- Closes a window in a robot's sloping shoulder, and holds a microphone.
- The shoulder is a 3 mm wall, curved round the robot's axis and leaning about 28 degrees from upright. Its outside radius is about 219 at the window's middle.
- The window is 72 × 24 with 3.2 corners, cut horizontally.
- The outside must lie flush, as the robot is wiped daily.
- The microphone is a can 5.9 across and 6 long, which looks out horizontally in the middle. Its face lies 1.2 behind the surface, measured along the can's axis.
- A third window of the same size and place on the slope has no microphone, and needs a matching cover: 200 a year.
- This one: 400 a year.

With the plain cover, 600 pieces a year share one shape. They are small, so one injection mould pays for both. The microphone version is the same ASA moulding with a 6 mm hole drilled afterwards, which saves a second mould or a changing pin.

The hatch is a plug, about 70 × 22 mm, which leaves roughly 1 mm round it in the routed window. Its face follows the shoulder's slope and curve and is as thick as the wall, 3 mm, so it lies flush.

Behind the wall a 2 mm flange reaches 4 mm past the window at the ends and 3 above and below. It sets the depth and gives the glue a face that can't be seen. The middle of the flange is left open, so the face doesn't become a thick lump that sinks. The plug's sides have 1 degree of draft.

The hole runs horizontally through the sloping face and takes the front of the can. The can wouldn't lie flush where the brief puts it: from its axis to its upper edge the slope falls back 1.6 mm, so that edge would stand 0.3 mm proud. The can is therefore glued in 0.5 mm deeper, 1.7 mm behind the surface on its axis, which brings the edge 0.2 mm inside; the hole still holds it over 1.7 mm at mid-height. The designer who places the microphone is asked to move it back by that 0.5 mm.

The hole is plain, as a step to stop the can would be less than 0.2 mm thick at the top. The depth is set in gluing: the hatch lies face down in a nest, and the can is pushed in from behind against a hollow peg that touches only its rim.

The part in CadQuery (millimetres):

```python
"""Microphone hatch, drawn at the middle of the robot's front.

z is the robot's axis, upward from the floor; the hatch looks toward -y, and its window's middle is at z = 1101.
On the robot one sits 30 degrees about z to each side of here; the plain cover sits between them.
"""

import math
import cadquery as cq

WALL = 3
SEAM = 0.8
BODY_R = 237
BODY_TOP = 1030
ROOF_Z = 1148
SHOULDER = [(BODY_R, BODY_TOP + SEAM), (234, 1072), (194, ROOF_Z)]  # the shoulder's outside: radius, height
SHOULDER_BLEND = 90  # at the middle point; the roof's own blend lies above the hatch
ROUTED_R = 3.2  # corner that the trimming cutter leaves
HATCH_Z = 1101
HATCH_WINDOW = (72, 24)


def shoulder_body(inset):
    """The solid that lies inset under the shoulder's outside."""
    (r0, z0), (r1, z1), (r2, z2) = SHOULDER
    lower = math.atan2(r0 - r1, z1 - z0)  # how far each slope faces upward
    upper = math.atan2(r1 - r2, z2 - z1)
    middle = (lower + upper) / 2

    def along(point, angle, distance):
        return (point[0] + distance * math.cos(angle), point[1] + distance * math.sin(angle))

    center = along((r1, z1), middle, -SHOULDER_BLEND / math.cos((upper - lower) / 2))
    blend_r = SHOULDER_BLEND - inset
    bottom = along((r0, z0), lower, -inset)
    top = along((r2, z2), upper, -inset)
    return (
        cq.Workplane("XZ")
        .moveTo(0, bottom[1])
        .lineTo(*bottom)
        .lineTo(*along(center, lower, blend_r))
        .threePointArc(along(center, middle, blend_r), along(center, upper, blend_r))
        .lineTo(*top)
        .lineTo(0, top[1])
        .close()
        .revolve(360, (0, 0, 0), (0, 1, 0))
    )


def block(w, h, r, z, taper=0):
    """A round-cornered block that runs outward through the shoulder's front."""
    section = cq.Sketch().rect(w, h).vertices().fillet(r)
    return cq.Workplane("XZ", origin=(0, -200, z)).placeSketch(section).extrude(40, taper=taper)


INSERT_T = 2
INSERT_DRAFT = 1


def shoulder_insert(size, z, gap):
    """A moulded plug that lies flush in a window of the shoulder, with a flange behind the wall."""
    flange = (
        block(size[0] + 8, size[1] + 6, 4, z)
        .intersect(shoulder_body(WALL))
        .cut(shoulder_body(WALL + INSERT_T))
    )
    return (
        block(size[0] - 2 * gap + 0.6, size[1] - 2 * gap + 0.6, ROUTED_R + 0.5, z, INSERT_DRAFT)
        .intersect(shoulder_body(0))
        .cut(shoulder_body(WALL))
        .union(flange)
    )


def make_shoulder_hatch():
    pocket = block(HATCH_WINDOW[0] - 5, HATCH_WINDOW[1] - 5, 2.5, HATCH_Z, INSERT_DRAFT).intersect(shoulder_body(WALL))
    return shoulder_insert(HATCH_WINDOW, HATCH_Z, 1).cut(pocket)


# the can is glued in against a peg, its face 1.7 behind the surface on its axis
can_hole = cq.Workplane("XZ", origin=(0, -BODY_R, HATCH_Z)).circle(6 / 2).extrude(-40)

result = make_shoulder_hatch().cut(can_hole)
```
